We need the top cover of a robot's tower. Coordinates start at the tower's turning axis, x to the right, y to the rear; z 0 is the top of the band on which the cap sits.

The tower's outline there: a flat front at y 70, sides at x −100 and x 60, a rear arc of 174 mm radius about the axis, and corners of 5 mm radius. Four M5 threads open 7 mm below the band's top, at (46, 83), (−45.5, 79), (−45.5, 150) and (24, 163).

Two things rise under the cap. A counterweight reaches z 6 over x −33 to 47, y 108 to 153. A pulley's plate reaches z 6.5 at x −44 to −41, y 88 to 124.

The cap's screws also hold what stops the lift. A steel stop bar lies flush with the band's top, over x −52 to 53, y 74 to 91, under the two front screws; at the top of its travel the lift strikes the buffer screwed to the bar's underside. At the bottom, the counterweight's buffer strikes the band from below, beside the screw at (24, 163). Either blow pushes up on the cap under the screw heads with some 500 N: 2.9 kg at 0.6 m/s on a buffer of about 170 N/mm, and the motor's 50 N.

It carries no other load. It is seen, gets splashed and is wiped with ethanol, in 15 to 40 °C. We build 200 a year, and there is no money for a steel mould.

Without a steel mould, 200 a year suits casting in polyurethane resin, then painting. The cap draws in one direction and has an even 2.5 mm skin.

The top is part of a sphere of 650 mm radius, so splashes run off. Its peak is 16 mm above the band. Under the skin about 1 mm stays free over the counterweight's nearest corner and 2 mm over the pulley's plate.

The plan follows the tower's outline, and the upper edge is rounded to 1.5 mm.

Four bosses of 15 mm diameter stand over the M5 threads. Each has a 3 mm floor under the screw head, and the 9 mm wide recess above it sinks the head below the surface, even at the lowest boss. The same screws hold the band and the stop bar. A blow beside a screw tips the bar or the band, which can double the pull on that screw to about 1000 N. Its head bears on 33 mm² of the floor, so the resin sees 30 MPa from the blow, about half of what a rigid casting grade stands. Tightening presses on the same floor: the 4 N m usual for an M5 would put some 4 kN on it, 120 MPa, and crush it. So these four screws are tightened to 0.5 N m only, with threadlocker. That adds 500 N at most, and the resin stays within 45 MPa, three quarters of what it stands.

The part in CadQuery (millimetres):

```python
"""Cap, drawn in its place on the tower: z counts from the bench, and the band's top, z 0 in the brief, is at 781."""

from math import sqrt

import cadquery as cq

STEP_Z = 44
TOWER_Y = 70
TOWER_R = 174
TOWER_TOP = 774
COVER_EDGE = 5
BLUE_SIDE = [(136, STEP_Z), (83, 400), (60, TOWER_TOP)]
GREY_SIDE = [(-95, STEP_Z), (-109, 450), (-100, TOWER_TOP)]
BAND_H, CAP_TOP, CAP_CROWN, CAP_PEAK, SKIN = 7, 797, 650, (15, 75), 2.5
PORTS = [(46, 83), (-45.5, 79), (-45.5, 150), (24, 163)]  # screw ports
SCREW_CLEARANCE, SCREW_GRIP = 5.5, BAND_H + 3
RECESS_D, RECESS_H = 9, 15


def tower_prism(z0, z1, grow=0):
    r = TOWER_R + grow
    x0, x1, y = GREY_SIDE[-1][0] - grow, BLUE_SIDE[-1][0] + grow, TOWER_Y - grow
    return (
        cq.Workplane("XY", origin=(0, 0, z0))
        .moveTo(x0, y)
        .lineTo(x1, y)
        .lineTo(x1, sqrt(r**2 - x1**2))
        .threePointArc((0, r), (x0, sqrt(r**2 - x0**2)))
        .close()
        .extrude(z1 - z0)
        .edges("|Z")
        .fillet(COVER_EDGE + grow)
    )


def cap_body(inset=0):
    crown = cq.Workplane("YZ", origin=(*CAP_PEAK, CAP_TOP - CAP_CROWN)).sphere(CAP_CROWN - inset)
    body = tower_prism(TOWER_TOP + BAND_H, CAP_TOP + 1, -inset).intersect(crown)
    if not inset:
        body = body.faces("%SPHERE").edges().fillet(1.5)
    return body


def port_discs(d, z0, z1):
    return cq.Workplane("XY", origin=(0, 0, z0)).pushPoints(PORTS).circle(d / 2).extrude(z1 - z0)


cavity = cap_body(SKIN).cut(port_discs(15, TOWER_TOP, CAP_TOP))
head_z = TOWER_TOP + SCREW_GRIP

result = (
    cap_body()
    .cut(cavity)
    .cut(port_discs(SCREW_CLEARANCE, TOWER_TOP, head_z))
    .cut(port_discs(RECESS_D, head_z, head_z + RECESS_H))
)
```
